The underside of a guarded quadcopter is closed by this part, which also carries the video transmitter.
- Datum: the floor, under the middle of the motor square; x forward, z up, in mm. The craft stands on other feet, so this part stays off the floor.
- Transmitter: 33.5 square, 13 high, 15.6 g, 8 W of heat. M2 threads, 5 deep, face down on a 25.5 square; some units use a 20 square. Its memory card is reached from a side (y).
- Above are four propeller rings about (±41, ±41), lower edges at z 11.5, 33.4 inside and 34.9 outside in radius. Nothing may stand in the air below their bores.
- M2 threads face down at (±32.3, 0), z 11.5, and at (0, ±27.2), z 9.
- Opened often at the bench; knocked on landing.
- 3,000 a year.

Landing knocks and a shape full of curves suit moulded polycarbonate, with a 1.6 mm floor and 1.3 mm walls. The floor's underside is at z 1.4, clear of the ground, and the transmitter stands on it from z 3 to 16.

The plan is four hollow arcs joined by four lobes. The arcs have a radius of 33.8 mm about the motors, 0.4 mm outside the bores, so the cover stays out of the wake. Two degrees of draft lead the walls further away from it as they go down.

The front and rear lobes rise to their threads. On each side an ear lies in a channel, up at its thread, and the channel's open mouth lets in air. The mouth is also the way to the memory card, which sets the channel's width of 12 mm: the mouth is then 11.8 mm wide at the floor and 11.6 mm under the ear, and a microSD card, 11 mm wide, passes with 0.3 mm on each side. A channel of 11 mm would leave 10.6 mm under the ear, 0.4 mm too little. Six slots at the ends, twelve at the sides and a 14 mm window let out heat. Both screw squares are drilled, and a slot-shaped recess at each corner, 0.6 mm deep, half sinks the heads of either.

The model, in CadQuery:

```python
"""Belly cover."""

import math
import cadquery as cq

MOTOR_XY = 41
SIDES = (1, -1)
PLATE_Z = 30.5
DRAFT, SHUT_OFF = 1, 5  # of moulded walls, and of the edges at which a mould's halves shut on each other
HEAD_D = 3.5
M2_MOULDED = 2.4  # holes in guard and covers take up the scatter of their shrinkage
SIDE_STANDOFF = 20
STACK = 25.5  # whoop standard: 4 x M2 on a 25.5 square, for controller and video unit
SMALL_STACK = 20  # the 20 square of smaller video units
TOWER_Y = 27.2
BELLY_X = 32.3
RING_Z = 11.5
TOWER_ROOF = 1.5
BELLY_Z, BELLY_FLOOR, BELLY_WALL, BELLY_DRAFT = 1.4, 1.6, 1.3, 2
BELLY_ARC, BELLY_LOBES = 33.8, (24.5, 18)  # radius about the motors; centres of the end and side lobes
BELLY_FLAT, BELLY_RAMP, LOBE_T = 19.5, 28.5, 1.5
EAR_W, EAR_T = 12, 1.3  # the width lets a memory card, 11 wide, out under the ear
EAR_Z = PLATE_Z - TOWER_ROOF - SIDE_STANDOFF - EAR_T
BELLY_WINDOW, BELLY_BEVEL, BELLY_RECESS = 14, 0.7, 0.6
END_VENT, END_VENT_X, END_VENT_PITCH = (8.6, 1.8), 16.7, 4.5
SIDE_VENT, SIDE_VENT_Y, SIDE_VENT_PITCH = (1.1, 4.6), 13.4, 2.4


def lean(height, angle=DRAFT):
    return height * math.tan(math.radians(angle))


def about_z(body, turn):
    return body.rotate((0, 0, 0), (0, 0, 1), turn)


def prism(points, half):
    """An outline in XZ drawn through, half to each side of its plane."""
    return cq.Workplane("XZ", origin=(0, half, 0)).polyline(points).close().extrude(2 * half)


def pocket(x0, x1, half, z0, z1):
    """A box that narrows from z0 to z1 by the draft."""
    d = lean(abs(z1 - z0))
    return (
        cq.Workplane("XY", origin=((x0 + x1) / 2, 0, z0))
        .rect(x1 - x0, 2 * half)
        .workplane(offset=z1 - z0)
        .rect(x1 - x0 - 2 * d, 2 * (half - d))
        .loft(ruled=True)
    )


def belly_plan(inset, z):
    """Four hollow arcs under the rings, joined by four lobes."""
    r, (end, side) = BELLY_ARC + inset, BELLY_LOBES
    motor = cq.Vector(MOTOR_XY, MOTOR_XY, 0)
    a, b = (motor + (cq.Vector(*c, 0) - motor).normalized() * r for c in ((end, 0), (0, side)))
    tips = end + (cq.Vector(end, 0, 0) - a).Length, side + (cq.Vector(0, side, 0) - b).Length
    mid = MOTOR_XY - r / math.sqrt(2)
    return (
        cq.Workplane("XY", origin=(0, 0, z))
        .moveTo(a.x, -a.y)
        .threePointArc((tips[0], 0), (a.x, a.y))
        .threePointArc((mid, mid), (b.x, b.y))
        .threePointArc((0, tips[1]), (-b.x, b.y))
        .threePointArc((-mid, mid), (-a.x, a.y))
        .threePointArc((-tips[0], 0), (-a.x, -a.y))
        .threePointArc((-mid, -mid), (-b.x, -b.y))
        .threePointArc((0, -tips[1]), (b.x, -b.y))
        .threePointArc((mid, -mid), (a.x, -a.y))
        .wire()
        .val()
    )


def belly_solid(room):
    """The belly cover's outer body, or the room in it."""
    w = BELLY_WALL * room
    floor, shift = BELLY_Z + BELLY_FLOOR * room, 0.3 * room
    ledge = RING_Z - LOBE_T + (LOBE_T + 0.3) * room
    ramp = [(BELLY_FLAT - shift, floor), (BELLY_RAMP - 2 * shift, ledge), (40, ledge), (40, RING_Z + 2)]
    trough = prism(ramp + [(-x, z) for x, z in reversed(ramp)], 40)
    if not room:
        knees = cq.selectors.BoxSelector((-BELLY_RAMP - 1, -1, ledge - 1), (BELLY_RAMP + 1, 1, ledge + 1))
        trough = trough.edges("|Y").edges(knees).fillet(3)
    trough = trough.edges("|Y").edges("<Z").fillet(2.5 - w)
    body = trough.intersect(about_z(trough, 90))

    mouth = BELLY_FLAT + 0.3 - w
    cheeks = prism([(mouth, 0), (41, 0), (41, RING_Z), (mouth + lean(RING_Z, SHUT_OFF if room else DRAFT), RING_Z)], EAR_W)  # inside, their ends lean back
    outer, inner = EAR_W / 2 + BELLY_WALL, EAR_W / 2
    ear_z = EAR_Z + EAR_T * room
    channel = pocket(BELLY_FLAT, 40, inner if room else outer, RING_Z + 1, ear_z)
    under = cheeks.intersect(pocket(mouth - 1, 41, outer if room else inner, 0, ear_z))
    for turn in (90, 270):  # the ears lie in a channel on each side
        body = body.union(about_z(channel, turn)).cut(about_z(under, turn))

    wall = cq.Solid.makeLoft([belly_plan(w + lean(RING_Z - z, BELLY_DRAFT), z) for z in (0, RING_Z)], True)
    return body.intersect(cq.Workplane(obj=wall))


BELLY_SCREWS = [(side * BELLY_X, 0) for side in SIDES] + [(0, side * TOWER_Y) for side in SIDES]

cover = belly_solid(False).cut(belly_solid(True))

window = cq.Workplane("XY").rect(BELLY_WINDOW, BELLY_WINDOW).extrude(RING_Z).edges("|Z").fillet(1.5)
rim = BELLY_WINDOW / 2 + 0.1
cover = (
    cover.cut(window)
    .edges(cq.selectors.BoxSelector((-rim, -rim, BELLY_Z - 0.1), (rim, rim, BELLY_Z + 0.1)))
    .chamfer(BELLY_BEVEL)
)

end_vents = (
    cq.Workplane("XY")
    .rarray(2 * END_VENT_X, END_VENT_PITCH, 2, 3)
    .rect(*END_VENT)
    .extrude(RING_Z)
    .edges("|Z")
    .fillet(0.6)
)
side_vents = (
    cq.Workplane("XY")
    .rarray(SIDE_VENT_PITCH, 2 * SIDE_VENT_Y, 6, 2)
    .rect(*SIDE_VENT)
    .extrude(RING_Z)
    .edges("|Z")
    .fillet(0.4)
)
cover = cover.cut(end_vents).cut(side_vents)

for square in (STACK, SMALL_STACK):
    cover = cover.cut(cq.Workplane("XY").rarray(square, square, 2, 2).circle(M2_MOULDED / 2).extrude(RING_Z))
cover = cover.cut(cq.Workplane("XY").pushPoints(BELLY_SCREWS).circle(M2_MOULDED / 2).extrude(RING_Z))

for turn in (90, 270):  # mouths of the channels, for air and the memory card
    cover = cover.cut(about_z(pocket(BELLY_FLAT - 1.6, BELLY_FLAT + 0.7, EAR_W / 2 - 0.05, 0, RING_Z), turn))

recesses = (
    cq.Workplane("XY", origin=(0, 0, BELLY_Z))
    .polarArray((STACK + SMALL_STACK) / 2 / math.sqrt(2), 45, 360, 4)
    .slot2D((STACK - SMALL_STACK) / math.sqrt(2) + HEAD_D + 0.9, HEAD_D + 0.9)
    .extrude(BELLY_RECESS)
)
cover = cover.cut(recesses)

result = cover
```
